The right leg of a dancing figure slides level, 4 mm each way, and carries a shoe. Datum: the figure's midplane and the floor; x outward, y to the rear, z up, in mm.

- Two fixed pins, 2.5 in diameter, run along y at x = 12.4, z = 32.6 and 45.5, between walls at y = -11.5 and 12.7.
- A crank pin, 3.6 in diameter, spans x 8.6 to 10.7 and circles at radius 4 about y = 2.4, z = 36.85. Its web ends at x = 8.6.
- A fixed rail at z = 45.5, 1.1 thick, reaches x = 9.4; it can align the leg during assembly.
- Behind the slide, a fixed screw lug starts at y = 11.8 and reaches out to x = 10.6, at z 29.9 to 34.1.
- An arm's peg ends at x = 15.3 near the top.
- The body's floor, z 27 to 28.8, is open from x = 2 to 17.3 and y = ±14. Keep 4 free at its ends.
- A glued sole, 14.2 x 33.4, is tilted 5 degrees, centred at x = 13.8.
- The figure's centre of mass lies at about y = 1.5.
- Loads: 25 N down, 20 N sideways at z = 4.
- 50,000 a year.

Leg, shoe and slide are one ABS moulding, so no joint between them can work loose under the sideways knock.

The slide is an open tray 14 mm long. At 4 mm of travel it reaches y = ±11 and clears both walls, and the screw lug by 0.8 mm. Its holes are 2.7 mm; the upper one is 0.5 mm longer in height, so that an error in pin spacing does not jam it. An upright slot, 3.8 mm wide, takes the crank pin and passes on only the fore-and-aft motion. A groove across the back fits over the rail with 0.3 mm a side.

The shank is 12 mm deep, which leaves 4 mm at each end of the floor opening. It leans 5 degrees to meet the tilted sole, and is hollow from below. Most of its walls are 1.4 to 1.8 mm, but the hollow's inner side stands upright so that the core draws straight down, and the inner wall grows from 1.9 mm above the shoe to 4.1 mm at the top. A sink mark may show there, on the side that faces the other leg; look for it on the first mouldings. The shoe is about 36 mm long, with its middle at y = 1.4, under the centre of mass. A rebate 1 mm deep seats the sole.

CAD program (build123d, mm):

```python
"""Right leg. It is drawn as the left one, with x outward, and mirrored at the end, so that the finished part lies at -x."""

import functools
import math
from bisect import bisect
from itertools import accumulate
from build123d import *

DRAFT = 0.75  # degrees; the sides of leg and shoe, and the sole's seat, are drafted by twice this
LEAD_IN = 0.3
SIDES = (1, -1)
LEAN, SHOE_X, SHOE_Z = 5, 13.8, 0.85
SHOE_Y, LEG_D = 1.4, 12
LEG_W, LEG_TOP, LEG_WALL, LEG_FULL = 9.5, 29.6, 1.5, 5
SHOE_ROWS = [
    (0, 16.4, -17.8, 17.8, 5),
    (0.7, 17, -18.1, 18.1, 5),
    (2.3, 16.7, -17.9, 17.2, 5),
    (3.8, 15.7, -17, 15.2, 4.8),
    (5, 14, -15.4, 12.6, 4.6),
    (5.8, 11.9, -12.6, 10, 4.6),
    (6.3, 10.2, -8.2, 7.2, 5),
]
ANKLE = [(5.8, 0.95), (6.1, 0.72), (6.4, 0.4), (6.8, 0.13), (7.4, 0)]  # the leg's blend into the shoe: height, and how far it stands out
SOLE_INSET = 1
SOLE_SUNK = 1
SOLE_PROUD = 0.8
MODULE = 0.4
WHEEL_TEETH = 24
PINION_TEETH = 10
GEAR_TEETH = 30
WORM_D = 4.8
MOTOR_Z = 48.5
WHEEL_Y = 9
MESH_ANGLE = 34
RUN = 0.2
FIT = 0.15
THROW = 4
CRANK_PIN_D = 3.6
GUIDE_X, GUIDE_Z, GUIDE_D, GUIDE_SLACK = 12.4, (32.6, 45.5), 2.5, 0.5  # the upper holes are GUIDE_SLACK longer
GUIDE_MOUTH = 0.4
RAIL_T = 1.1
RAIL_IN = 0.5
RAIL_PLAY = 0.3
CARRIAGE_X, CARRIAGE_L, CARRIAGE_Z, CARRIAGE_R = (8.9, 15), 14, (29.3, 48.5), 0.8
YOKE_T, CHEEK_T, LEDGE_T = 2, 2.4, 1.3


def sin(degrees):
    return math.sin(math.radians(degrees))


def cos(degrees):
    return math.cos(math.radians(degrees))


def tan(degrees):
    return math.tan(math.radians(degrees))


WHEEL_Z = MOTOR_Z - (WORM_D + MODULE * WHEEL_TEETH) / 2
GEAR_CENTRES = MODULE * (PINION_TEETH + GEAR_TEETH) / 2 - FIT / 4  # gears in the body drive the crank; the load parts them by their bearings' play
CRANK_Y, CRANK_Z = WHEEL_Y - GEAR_CENTRES * cos(MESH_ANGLE), WHEEL_Z - GEAR_CENTRES * sin(MESH_ANGLE)
SHOE_FRAME = Plane((SHOE_X, SHOE_Y, SHOE_Z), x_dir=(cos(LEAN), 0, sin(LEAN)), z_dir=(-sin(LEAN), 0, cos(LEAN)))
LEG_FRAME = Plane(SHOE_FRAME.origin, x_dir=SHOE_FRAME.z_dir, z_dir=-SHOE_FRAME.x_dir)


def forward(y):
    """A sketch plane at y that looks to the front; its axes are x and z."""
    return Plane.XZ.offset(-y)


def inward(x):
    """A sketch plane at x that looks toward -x; its axes are y and -z."""
    return Plane((x, 0, 0), x_dir=(0, 1, 0), z_dir=(-1, 0, 0))


def oval(x, y0, y1, z0, z1, n, mid):
    """The outline across X at x: y0 to y1 wide at height mid, z0 to z1 high. n: 2 an ellipse, 5 nearly square, as (above, below). Both halves lean in from mid, for draft."""
    y, half, edges = (y0 + y1) / 2, (y1 - y0) / 2, []
    turns = [k * math.pi / 400 for k in range(401)]
    for high, power in zip((z1 - mid, z0 - mid), n if isinstance(n, tuple) else (n, n)):
        lean = tan(2 * DRAFT) * abs(high)
        rise = [abs(math.sin(t)) ** (2 / power) if 0 < k < 400 else 0 for k, t in enumerate(turns)]
        fine = [Vector(x, y + (half - lean * r) * math.copysign(abs(math.cos(t)) ** (2 / power), math.cos(t)), mid + high * r) for t, r in zip(turns, rise)]
        run = [0, *accumulate((b - a).length for a, b in zip(fine, fine[1:]))]
        spots = [(bisect(run, s := run[-1] * k / 16) - 1, s) for k in range(1, 16)]
        points = [fine[0], *(fine[i] + (fine[i + 1] - fine[i]) * ((s - run[i]) / (run[i + 1] - run[i])) for i, s in spots), fine[-1]]
        ways = [Vector(0, -lean, way * high).normalized() * (run[-1] / 16) for way in (1, -1)]
        edges.append(Edge.make_spline(points, ways, parameters=list(range(17)), scale=False))
    return Wire(edges)


def dome(row, depth):
    """Rows that close an end over depth, from its tip inward."""
    x, y0, y1, z0, z1, n, mid = row
    y = (y0 + y1) / 2
    return [(x + depth * (1 - math.sqrt(1 - f * f)), y + (y0 - y) * f, y + (y1 - y) * f, mid + (z0 - mid) * f, mid + (z1 - mid) * f, n, mid) for f in (0.1, 0.3, 0.5, 0.7, 0.85, 0.95)]


def even(rows, count):
    """Rows at even steps, on curves that pass through the given ones and never overshoot them."""
    flat = [(*r[:5], *(r[5] if isinstance(r[5], tuple) else (r[5], r[5])), r[6]) for r in rows]
    steps = [math.hypot(b[0] - a[0], max(abs(v - u) for u, v in zip(a[1:5], b[1:5]))) for a, b in zip(flat, flat[1:])]
    rates = [[(v - u) / h for u, v in zip(a, b)] for a, b, h in zip(flat, flat[1:], steps)]
    slopes = [rates[0], *([2 * p * q / (p + q) if p * q > 0 else 0 for p, q in zip(a, b)] for a, b in zip(rates, rates[1:])), rates[-1]]
    out = []
    for i in range(count):
        s, k = i * sum(steps) / (count - 1), 0
        while k < len(steps) - 1 and s > steps[k]:
            s, k = s - steps[k], k + 1
        t, h = s / steps[k], steps[k]
        r = [(1 + 2 * t) * (1 - t) ** 2 * a + t * (1 - t) ** 2 * h * p + t * t * (3 - 2 * t) * b + t * t * (t - 1) * h * q for a, b, p, q in zip(flat[k], flat[k + 1], slopes[k], slopes[k + 1])]
        out.append((*r[:5], (r[5], r[6]), r[7]))
    return out


def sculpt(frame, rows, start=0, end=0, count=22):
    """A smooth solid along the frame's X through rows; start and end are the depths of domes that close it."""
    rows = (dome(rows[0], start) if start else rows[:1]) + rows[1:-1] + (dome(rows[-1], -end)[::-1] if end else rows[-1:])
    return Solid.make_loft([frame * oval(*row) for row in even(rows, count)])


def shoe_row(height, width, toe, heel, fullness, inset=0):
    return (height, toe + inset, heel - inset, inset - width / 2, width / 2 - inset, fullness, 0)


def leg_row(height, inset=0):
    return shoe_row(height, LEG_W, -SHOE_Y - LEG_D / 2, -SHOE_Y + LEG_D / 2, LEG_FULL, inset)


def ruled(*rows):
    """A solid with straight sides through rows of the leg."""
    return Solid.make_loft([LEG_FRAME * oval(*row) for row in rows], ruled=True)


def sole_row(height, more=0):
    return shoe_row(height, *SHOE_ROWS[0][1:], SOLE_INSET + more + height * tan(LEAN + 2 * DRAFT))


@functools.cache
def leg_room():
    """The hollow of shoe and leg, with the rebate for the sole. Its inner side stands upright, so that its core draws straight down."""
    roof, top = SHOE_ROWS[-1][0] - LEG_WALL, LEG_TOP - SHOE_Z - LEG_WALL - 0.3
    height, front, back, outer, inner, fullness, _ = leg_row(top, LEG_WALL + 0.3)
    shift = (top - SOLE_SUNK) * tan(LEAN)
    with BuildPart() as part:
        add(ruled(sole_row(-SOLE_PROUD), sole_row(SOLE_SUNK)))
        add(sculpt(LEG_FRAME, [sole_row(0.5, 0.6), shoe_row(1.9, *SHOE_ROWS[2][1:], LEG_WALL + 0.6), shoe_row(3.1, *SHOE_ROWS[3][1:], LEG_WALL + 0.4),
                               shoe_row(roof - 0.4, 10, -12.1, 9.4, 4.5)], count=7))
        add(ruled(leg_row(SOLE_SUNK + 1, LEG_WALL - 0.2), (height, front, back, outer, inner - shift, fullness, -shift / 2)))
    return part.part


def carriage():
    """An open tray: the guide pins pass through its cheeks, and the crank runs in its floor"""
    (x0, x1), (z0, z1) = CARRIAGE_X, CARRIAGE_Z
    with BuildPart() as part:
        with BuildSketch(Plane.YZ.offset(x0)):
            with Locations((0, (z0 + z1) / 2)):
                RectangleRounded(CARRIAGE_L, z1 - z0, CARRIAGE_R)
        extrude(amount=x1 - x0, taper=0.5)
        with BuildSketch(inward(x1)):
            with Locations((0, -(z0 + z1) / 2)):
                RectangleRounded(CARRIAGE_L - 2 * CHEEK_T, z1 - z0 - 2 * LEDGE_T, CARRIAGE_R)
        extrude(amount=x1 - x0 - YOKE_T, taper=0.5, mode=Mode.SUBTRACT)
        with BuildSketch(Plane.YZ.offset(x0)):
            with Locations((CRANK_Y, CRANK_Z)):
                SlotCenterToCenter(2 * THROW + RUN, CRANK_PIN_D + RUN, rotation=90)
        extrude(amount=YOKE_T, mode=Mode.SUBTRACT)
        extrude(guide_holes(), amount=CARRIAGE_L, both=True, mode=Mode.SUBTRACT)
        for mouth in zip(guide_holes(-CARRIAGE_L / 2, GUIDE_MOUTH).faces(), guide_holes(GUIDE_MOUTH - CARRIAGE_L / 2).faces()):
            loft(mouth, mode=Mode.SUBTRACT)
        add(funnels(CARRIAGE_L / 2 - CHEEK_T, GUIDE_Z, (GUIDE_D + RUN, GUIDE_D + RUN + GUIDE_SLACK)), mode=Mode.SUBTRACT)
        add(rail_groove(), mode=Mode.SUBTRACT)
    return part.part


def guide_holes(y=0, more=0):
    low, high = GUIDE_Z
    with BuildSketch(forward(y)) as holes:
        with Locations((GUIDE_X, low)):
            Circle((GUIDE_D + RUN) / 2 + more)
        with Locations((GUIDE_X, high)):
            SlotCenterToCenter(GUIDE_SLACK, GUIDE_D + RUN + 2 * more, rotation=90)
    return holes.sketch


def funnels(y, heights, widths):
    """Mouths of the guide holes in a wall's front face at y. They run out to the side, so that they draw with the mould."""
    with BuildPart() as part:
        for z, width in zip(heights, widths):
            for depth, more in ((-FIT, GUIDE_MOUTH + FIT), (GUIDE_MOUTH, 0)):
                with BuildSketch(forward(y + depth)):
                    with Locations((GUIDE_X - (GUIDE_D + RUN) / 2 - more, z)):
                        RectangleRounded(3 * GUIDE_D, width + 2 * more, GUIDE_D / 2 + more, align=(Align.MIN, Align.CENTER))
            loft()
    return part.part


def rail_groove():
    """Across the carriage's back; its sides flare to find the rail."""
    back, floor, half = CARRIAGE_X[0], CARRIAGE_X[0] + RAIL_IN + RAIL_PLAY, RAIL_T / 2 + RAIL_PLAY
    with BuildPart() as part:
        with BuildSketch(forward(0)):
            with Locations((0, GUIDE_Z[1])):
                Polygon((back, -half - LEAD_IN), (floor, -half), (floor, half), (back, half + LEAD_IN), align=None)
        extrude(amount=CARRIAGE_L / 2 + 1, both=True)
    return part.part


@functools.cache
def make_left_leg():
    """In the product's frame."""
    ridge = (SHOE_X - (LEG_TOP - SHOE_Z) * tan(LEAN), 0, LEG_TOP)
    with BuildPart() as part:
        add(ruled(leg_row(ANKLE[-1][0]), leg_row(LEG_TOP + 1)))
        for side in SIDES:
            split(bisect_by=Plane(ridge, z_dir=(side * sin(1), 0, cos(1))), keep=Keep.BOTTOM)
        add(Solid.make_loft([LEG_FRAME * oval(*leg_row(height, -out)) for height, out in ANKLE]))
        add(sculpt(LEG_FRAME, [shoe_row(*row) for row in SHOE_ROWS], count=16))
        add(carriage())
        add(leg_room(), mode=Mode.SUBTRACT)
    return part.part


result = mirror(make_left_leg(), Plane.YZ)
```
